We need the strip that hooks a lifting carriage behind one edge of its rail. Measure y from the rail's centreline and z from the carriage's bottom.

The rail is 90 mm wide and is welded to a column whose side face is at y 30, right beside your part. The carriage's side plate has its inside face at y 54 and is 270 mm tall; your part is welded to it, in an 8 mm bevel along the plate's edge. Between your part and the rail's back lie two glued slide pads, 12 mm wide, 24 mm tall and 2 mm thick, centred on y 39 at z 35 and 248.

When the press tool stalls at full reach, one pad pushes back with 5.5 kN. The carriage travels 360 mm along the column, in a dirty workshop. Quantity: 1,500 a year.

The lip is a short cantilever: the pad's load acts 15 mm from the side plate. Spread over about 54 mm of height, 5,500 × 15 / (54 × 10²/6) = 92 MPa in a 10 mm plate. At 6 mm it would be about 255 MPa and much springier, which the tool would feel as tilt. The weld is the weaker section: it is 8 mm deep, so the same load gives 5,500 × 15 / (54 × 8²/6) = 143 MPa there. That is still well under the steel's yield of 355 MPa, but the bevel must be filled to its full depth.

Its width is 21 mm, from y 54 to y 33. That supports the pad's full 12 mm and keeps 3 mm clear of the column as the carriage runs. It is 270 mm tall, so the weld runs the whole side plate and one strip backs both pads.

A plain laser-cut rectangle of S355 is enough. It has no holes, because the pads are glued. The pad seats are masked when the welded carriage is powder coated, so that the glue holds on steel.

The model, in FreeCAD:

```python
"""Near lip, drawn flat: x is minus the brief's y, y is the brief's z, and the pads lie on the face at z = 0."""

import FreeCAD as App
import Part
from FreeCAD import Vector

RAIL_W = 90
CARRIAGE_L, PLATE_T = 270, 10
LINER_W = 12
LINER_T = 2
GIB_T = 6
GIB_GAP = 1
LIP_Y = RAIL_W / 2 - LINER_W
FAR_Y = RAIL_W / 2 + LINER_T  # the inside of the side plate at the rail's other edge
NEAR_Y = -FAR_Y - GIB_T - GIB_GAP  # the inside of the side plate that this part is welded to
x0 = NEAR_Y
x1 = -LIP_Y

result = Part.makeBox(x1 - x0, CARRIAGE_L, PLATE_T, Vector(x0, 0, 0))
Part.show(result)
```
